Two track arms swing together at one end of a robot, but only one of them has a motor. This part joins their tips and turns the second arm.

- Each tip has a steel collar with a hexagonal hole, 17 mm across flats. The collars' inner faces are 94 mm from the robot's middle, and the holes are 17 mm long.
- An M10 screw comes in on the axis from each side and ends 88 mm from the middle. It must hold the joint tight.
- Both arms must stand at the same angle.
- Torque: 280 N m when the second arm alone bears the load. If that arm jams, up to 500 N m can arrive before a clutch slips; say what happens then.
- Close to the ground: water, grit, blows from steps.
- 60 a year.

The bar is in torsion, and the hexagons are its weakest place. I take 22 mm bright bar of 42CrMo4, quenched and tempered, 221 mm long, and mill a hexagon of 16.92 on each end, which leaves 0.08 of play in the collar. Both are milled in line, so the arms stand alike. Each is 16.5 mm long and ends at a shoulder 94 mm from the middle. The M10 screw draws that shoulder onto the collar, steel on steel. The bar stops 0.5 mm inside the collar's outer face, so it can't bottom first. The threads are 25 mm deep for 22.5 mm of screw.

Round the thread the section modulus is about 835 mm³. At 280 N m that gives 335 MPa of shear, against roughly 430 at yield. At 500 N m it would be near 600, so a jam on the second arm alone can twist the ends: a known weak spot. Nickel plating keeps rust off.

The model, in build123d:

```python
"""Cross bar."""

from build123d import *

PITCH = {2.5: 0.45, 3: 0.5, 4: 0.7, 5: 0.8, 6: 1, 8: 1.25, 10: 1.5}
PLATE_X = 108
BAR_D, BAR_HEX, COLLAR_T, COLLAR_SPIGOT = 22, 17, 14, 3  # the cross bar turns the second arm through the hexagons on its ends
HEX_PLAY = 0.08
BAR_SHOULDER, BAR_HALF = PLATE_X - COLLAR_T, PLATE_X + COLLAR_SPIGOT - 0.5  # the M10 screw draws the shoulder on the collar, steel on steel
CROSS_BAR = [(0, -BAR_HALF), (BAR_D, -BAR_HALF, 2.5), (BAR_D, BAR_HALF, 2.5), (0, BAR_HALF)]
BAR_ENDS = ((-BAR_HALF, -BAR_SHOULDER), (BAR_SHOULDER, BAR_HALF))
FLIP = Rot(180, 0, 0)
TOP = (Align.CENTER, Align.CENTER, Align.MAX)


def up(points, z=0):
    """Mouths of holes in a face that looks up."""
    return [Pos(x, y, z) for x, y in points]


def down(points, z=0):
    return [Pos(x, y, z) * FLIP for x, y in points]


def chamfered(outline):
    """The corners of a turned outline as (radius, z), with its chamfers cut."""
    corners, points = [Vector(p[0] / 2, p[1]) for p in outline], []
    for k, p in enumerate(outline):
        here = corners[k]
        sides = (corners[k - 1], corners[(k + 1) % len(corners)])
        points += [here + (other - here).normalized() * p[2] for other in sides] if len(p) > 2 else [here]
    return [(p.X, p.Y) for p in points]


def section(outline):
    return Face(Wire.make_polygon([(r, 0, z) for r, z in chamfered(outline)]))


def bore(mouths, d, depth, lead_in=0):
    with Locations(*mouths):
        Cylinder(d / 2, depth, align=TOP, mode=Mode.SUBTRACT)
        if lead_in:
            Cone(d / 2, d / 2 + lead_in, lead_in, align=TOP, mode=Mode.SUBTRACT)


def tap_drill(m, pitch=None):
    return round(m - (pitch or PITCH[m]) + 0.001, 1)


def tap(mouths, m, depth):
    """A blind thread, drilled two pitches deeper."""
    bore(mouths, m, depth)
    bore(mouths, tap_drill(m), depth + 2 * PITCH[m])


def hexagon(flats):
    with BuildSketch(mode=Mode.PRIVATE) as outline:
        RegularPolygon(flats / 2, 6, major_radius=False)
    return outline.face()


def hexagon_ends(flats, ends):
    """On a shaft, from z to z."""
    for z0, z1 in ends:
        extrude(Pos(0, 0, z0) * Face(Wire.make_circle(flats), [hexagon(flats).outer_wire()]), z1 - z0, dir=(0, 0, 1), mode=Mode.SUBTRACT)


with BuildPart() as bar:
    revolve(section(CROSS_BAR))
    hexagon_ends(BAR_HEX - HEX_PLAY, BAR_ENDS)
    tap(up([(0, 0)], BAR_HALF) + down([(0, 0)], -BAR_HALF), 10, 25)

result = bar.part
```
